This plate carries the electronics of a 1/10-scale driverless car. x is from the middle, y rearward from the front axle. All screws are M3 unless noted.

- Supports below: screws at (±70, 33), (±63, 53), (±58, 357), (±56, 400). The plate is free from y 59 to 350.
- On top: lidar, 40 x 40 holes about (0, 40); computer, 58 x 86 about (-20, 159); its strap's posts at (-33, 105) and (-33, 219); camera head, 1/4 inch screw at (0, 288).
- Below: motor controller, 56 x 40 about (15, 244); open power board on metal posts, 80 x 54 about (28, 147).
- The lidar's plugged data cable passes down near (16, 92), its supply lead near (-31, 268).

Landing loads it with 40 N downward. Sag must stay under 10 mm. Dry use, 20 a year.

An open circuit board hangs underneath, so I want an insulating sheet. Acrylic is cheap and a laser cuts its outline and cable openings without tooling; the screw holes are drilled.

The free span sets the thickness. With 40 N in the middle of 291 mm, the moment is 2,900 N mm. At 5 mm thick the section there, less two holes, sees 4.3 MPa and the plate sags about 4 mm. At 3 mm it would sag 18 mm.

The plate is 170 mm wide, which leaves 15 mm outside the outermost screws, and runs from y = 13 to 418. Its corners are rounded. M3 holes are 3.4 mm, the camera's is 6.6 mm. The cable openings, 20 x 22 and 14 x 26 mm, have 5 mm corner radii, because acrylic cracks from sharp ones.

CAD program (build123d, mm):

```python
"""Deck."""

from build123d import *

M3_CLEAR = 3.4
DECK_THICK = 5
DECK_PLAN = [(85, 13, 10), (85, 340, 20), (76, 418, 14)]
FRONT_DECK_SCREWS, REAR_DECK_SCREWS = [(70, 33), (63, 53)], [(58, 357), (56, 400)]
LIDAR_Y, LIDAR_HOLES = 40, 40
COMPUTER_AT = (-24, 162)
STRAP_X = -33
STRAP_SPAN = 114
COMPUTER_HOLES, COMPUTER_HOLES_AT = (58, 86), (4, -3)
BALL_HEAD_Y = 288
CONTROLLER_AT = (15, 244)
CONTROLLER_HOLES = (56, 40)
BOARD_AT = (28, 147)
BOARD_HOLES = (80, 54)
NETWORK_HOLE, LIDAR_LEAD_HOLE = (16, 92), (-31, 268)
ADD = Mode.ADD
CUT = Mode.SUBTRACT
HERE = Location()
X, Y, Z = Vector(1, 0, 0), Vector(0, 1, 0), Vector(0, 0, 1)


def outline(*corners):
    """A polygon; a corner's third number is its radius."""
    face = Face(Wire.make_polygon([c[:2] for c in corners]))
    for c in corners:
        if len(c) > 2:
            face = face.fillet_2d(c[2], [face.vertices().sort_by_distance((*c[:2], 0))[0]])
    return face


def both(*places):
    """The places, then their mirror images in reverse."""
    return [*places, *((-p[0], *p[1:]) for p in reversed(places))]


def rect(u0, u1, v0, v1, r=0):
    return outline(*((u, v, r) if r else (u, v) for u, v in ((u0, v0), (u1, v0), (u1, v1), (u0, v1))))


def centred(width, length, r=0, at=(0, 0)):
    return rect(at[0] - width / 2, at[0] + width / 2, at[1] - length / 2, at[1] + length / 2, r)


def discs(d, *places):
    return [Pos(*p) * Face(Wire.make_circle(d / 2)) for p in places or [(0, 0)]]


def grid(pitch, at=(0, 0)):
    return [(at[0] + i * pitch[0] / 2, at[1] + j * pitch[1] / 2) for i in (-1, 1) for j in (-1, 1)]


def pad(sketch, axis, start, end, mode=ADD, at=HERE):
    """Extrudes sketches along an axis. They are drawn in (y, z) for x, in (x, z) for y and in (x, y) for z."""
    plane, way = {"x": (Plane.YZ, X), "y": (Plane.XZ, Y), "z": (Plane.XY, Z)}[axis]
    faces = [at * Pos(way * min(start, end)) * plane.location * f for f in (sketch if isinstance(sketch, list) else [sketch])]
    return extrude(faces, abs(end - start), dir=turned(at, way), mode=mode)


def turned(place, way):
    return (place * Pos(way)).position - place.position


STRAP_POSTS = [(STRAP_X, COMPUTER_AT[1] + s * STRAP_SPAN / 2) for s in (-1, 1)]
LIDAR_SCREWS = grid((LIDAR_HOLES, LIDAR_HOLES), (0, LIDAR_Y))
UNDERSLUNG_SCREWS = grid(CONTROLLER_HOLES, CONTROLLER_AT) + grid(BOARD_HOLES, BOARD_AT)
COMPUTER_BOSSES = grid(COMPUTER_HOLES, COMPUTER_HOLES_AT)
COMPUTER_SCREWS = [(COMPUTER_AT[0] + x, COMPUTER_AT[1] + y) for x, y in COMPUTER_BOSSES]

with BuildPart() as deck:
    pad(outline(*both(*DECK_PLAN)), "z", 0, DECK_THICK)
    pad(discs(M3_CLEAR, *both(*FRONT_DECK_SCREWS, *REAR_DECK_SCREWS), *STRAP_POSTS, *LIDAR_SCREWS, *UNDERSLUNG_SCREWS, *COMPUTER_SCREWS), "z", 0, DECK_THICK, CUT)
    pad([*discs(6.6, (0, BALL_HEAD_Y)), centred(20, 22, 5, NETWORK_HOLE), centred(14, 26, 5, LIDAR_LEAD_HOLE)], "z", 0, DECK_THICK, CUT)

result = deck.part
```
